The user of an air cylinder shortens its return stroke by turning a screw from outside. Design that screw. It runs in an M5 thread 4.8 mm long in the end cap. Datum is the cap's inner floor, positive toward the piston. The well there is 10.6 mm across. The screw must not come out backward under pressure, even if fully unscrewed. It carries a soft pad, 7 mm across and 1.5 mm thick, bonded in place, whose face stands at 2.6 mm when the screw is backed right out. From there it must advance at least 8 mm, with a 4 mm thick lock nut, which has a nitrile insert that seals the thread, outside the cap and some thread still showing. There is 20 mm of free room behind the cap. The piston strikes the pad with up to 400 N. Air at 8 bar, indoors; 800 pieces each year.

A head on the inside makes it captive: 9 mm across, it cannot pass the M5 thread, whatever the user does. So the screw is fitted from within the cap, and it is turned from C45 bar, milled, deburred and blackened.

The shank is 22.8 mm long. Less 4.8 mm in the cap, 18 mm stands outside, which leaves 2 mm of the free room. That covers the 4 mm nut, 10 mm of advance and 4 mm of spanner flats. At the 8 mm of advance that is needed, 2 mm of full thread shows between the nut and the flats.

The head is 1.9 mm thick with a pocket 0.8 mm deep. The pocket holds the pad sideways and leaves 0.7 mm of it proud, so the piston never touches steel. A relief of 3.8 mm under the head lets the thread run out and the head seat flat. It is the thinnest solid section, and when the screw is advanced it carries the blow: 400 / 11.3 = 35 MPa.

The outer end has two flats, 4 mm apart and 4 mm long, for a spanner from the side that sets the stroke while another holds the nut. A 2.5 mm hexagon socket would do with a shank of 19.8 mm, but no key gets in: of the 20 mm behind the cap, even that shorter screw leaves 5 mm when backed right out and 15 mm at full advance, and a common key's short arm is 18 mm long. The flats cost 3 mm more of shank, and they still clear the nut after 10 mm of advance.

The part in CadQuery (millimetres):

```python
"""Stroke adjuster. Along z from its outer end, which takes the spanner."""

import cadquery as cq

M5 = (5, 0.8)
LEAD = 0.3  # lead-in at fits and threads
WELL_X = 0.8
ADJUSTER_OUT = 22
ADJUSTER_SHANK_L = ADJUSTER_OUT + WELL_X
ADJUSTER_FLATS, ADJUSTER_FLATS_L = 4, 4  # for a spanner from the side; no key fits in behind
ADJUSTER_RELIEF_D, ADJUSTER_RELIEF_L = 3.8, 1.1
ADJUSTER_HEAD_D, ADJUSTER_HEAD_H = 9, 1.9
PAD_D = 7
PAD_SUNK = 0.8
GLUE_GAP = 0.1  # on the diameter

r, relief_r, head_r, top = M5[0] / 2, ADJUSTER_RELIEF_D / 2, ADJUSTER_HEAD_D / 2, ADJUSTER_SHANK_L + ADJUSTER_HEAD_H
adjuster = (
    cq.Workplane("XZ")
    .polyline([(0, 0), (r - 0.12 * M5[0], 0), (r, 0.12 * M5[0]), (r, ADJUSTER_SHANK_L - ADJUSTER_RELIEF_L), (relief_r, ADJUSTER_SHANK_L - ADJUSTER_RELIEF_L),
               (relief_r, ADJUSTER_SHANK_L), (head_r, ADJUSTER_SHANK_L), (head_r, top - LEAD), (head_r - LEAD, top), (0, top)])
    .close()
    .revolve(360, (0, 0, 0), (0, 1, 0))
)

# Pocket for the pad, and spanner flats
pocket = cq.Workplane("XY").workplane(offset=top).circle((PAD_D + GLUE_GAP) / 2).extrude(-PAD_SUNK)
flat_y = (ADJUSTER_FLATS + M5[0]) / 2
flats = (
    cq.Workplane("XY")
    .pushPoints([(0, -flat_y), (0, flat_y)])
    .rect(3 * M5[0], M5[0])
    .extrude(ADJUSTER_FLATS_L)
)

result = adjuster.cut(pocket).cut(flats)
```
